In a spring balancer for a robot's shoulder, a piston squeezes the springs and a rod pulls on the arm. Design the rod.

- Datum: the rod's seat in the piston, z = 0 toward the arm.
- Piston: a socket 60 mm across and 10 mm deep, with four 11 mm through holes on a 36 mm circle. Screws come from behind and reach 18 mm past the seat.
- Guide: two plain bushes, 60 mm bore and 40 mm long, in the housing's nose. The rod slides about 255 mm through them.
- Arm end: an iron eye whose flat neck bears at z = 597. It is tapped M30 × 2, 40 mm deep.
- Pull: 20 kN at rest, 43 kN at full stroke, always tension, repeated with every move of the arm.
- The outer end runs in cement dust and is hosed down.
- Quantity: 100 a year.

The rod only ever pulls, so its ends decide its strength and its surface decides its life. I turn it from 42CrMo4 bar and leave the body at one diameter, 59.94 mm, which gives 0.06 mm of play in the bushes. The sliding surface is ground and hard-chromed against cement grit and water.

The arm end steps down to a 27 mm neck 5 mm long, then 32 mm of M30 × 2 thread. The neck gives the threading tool its run-out and lets the shoulder seat flat on the eye. It is the smallest section: 43,000 / 573 = 75 MPa. Neck and thread together are 37 mm, so they do not bottom in the 40 mm hole. Under a pull that repeats with every move, a crack would start at a sharp corner here, so the neck has a 1 mm radius at both ends, toward the shoulder and toward the thread. At the shoulder the radius spreads the neck to 29 mm, and the eye's thread is only 27.8 mm inside. I therefore ask the eye's designer for a 90 degree countersink, 32 mm across, at the mouth of that thread, so that the shoulder seats flat.

The piston end is plain and fits the socket. Four M10 threads, 22 mm deep, take the screws with room below them. Each carries 10.8 kN at full stroke. On a 36 mm circle they leave 7 mm of steel outside the threads.

CAD program (CadQuery, mm):

```python
"""Balancer rod. Its seat in the piston lies at z = 14 here, so every level is 14 more than from the seat."""

import math
import cadquery as cq

PITCH = {3: 0.5, 4: 0.7, 5: 0.8, 6: 1, 8: 1.25, 10: 1.5, 12: 1.75, 16: 2, 20: 2.5, 24: 3}
EDGE_BREAK = 0.5
DRILL_POINT = 140


def polar(r, angle, about=(0, 0)):
    return about[0] + r * math.cos(math.radians(angle)), about[1] + r * math.sin(math.radians(angle))


def circle(pcd, count, start=0, about=(0, 0)):
    return [polar(pcd / 2, start + 360 * k / count, about) for k in range(count)]


def tap_drill(d, depth):
    """Diameter and full depth of the hole under a thread."""
    return round((d - PITCH[d]) * 20 + 0.01) / 20, depth + 3 * PITCH[d]


def tapped(d, depth):
    """The room that a blind tapped hole takes, from the origin up."""
    core, full = tap_drill(d, depth)
    point = core / 2 / math.tan(math.radians(DRILL_POINT / 2))
    return (
        cq.Workplane("XZ")
        .polyline([(0, 0), (d / 2, 0), (d / 2, depth), (core / 2, depth), (core / 2, full), (0, full + point)])
        .close()
        .revolve(360, (0, 0), (0, 1))
    )


ROD_D = 60
ROD_SCREWS = circle(36, 4, 45)
ROD_THREAD = (30, 2)
ROD_END = 14
ROD_LENGTH = 611
ROD_THREAD_SPAN = (ROD_LENGTH + 5, ROD_LENGTH + 37)
NECK_D, NECK_RADIUS = 27, 1

rod_r, neck_r, thread_r = (ROD_D - 0.06) / 2, NECK_D / 2, ROD_THREAD[0] / 2
thread_low, thread_high = ROD_THREAD_SPAN

# no sharp corner at either end of the neck; the eye's thread needs a countersink to clear it
result = (
    cq.Workplane("XZ")
    .moveTo(0, ROD_END)
    .lineTo(rod_r - EDGE_BREAK, ROD_END)
    .lineTo(rod_r, ROD_END + EDGE_BREAK)
    .lineTo(rod_r, ROD_LENGTH - EDGE_BREAK)
    .lineTo(rod_r - EDGE_BREAK, ROD_LENGTH)
    .lineTo(neck_r + NECK_RADIUS, ROD_LENGTH)
    .tangentArcPoint((neck_r, ROD_LENGTH + NECK_RADIUS), relative=False)
    .lineTo(neck_r, thread_low - NECK_RADIUS)
    .tangentArcPoint((neck_r + NECK_RADIUS, thread_low), relative=False)
    .lineTo(thread_r, thread_low + EDGE_BREAK)
    .lineTo(thread_r, thread_high - EDGE_BREAK)
    .lineTo(thread_r - EDGE_BREAK, thread_high)
    .lineTo(0, thread_high)
    .close()
    .revolve(360, (0, 0), (0, 1))
)

# piston screws
screw_hole = tapped(10, 22)
for x, y in ROD_SCREWS:
    result = result.cut(screw_hole.translate((x, y, ROD_END)))
```
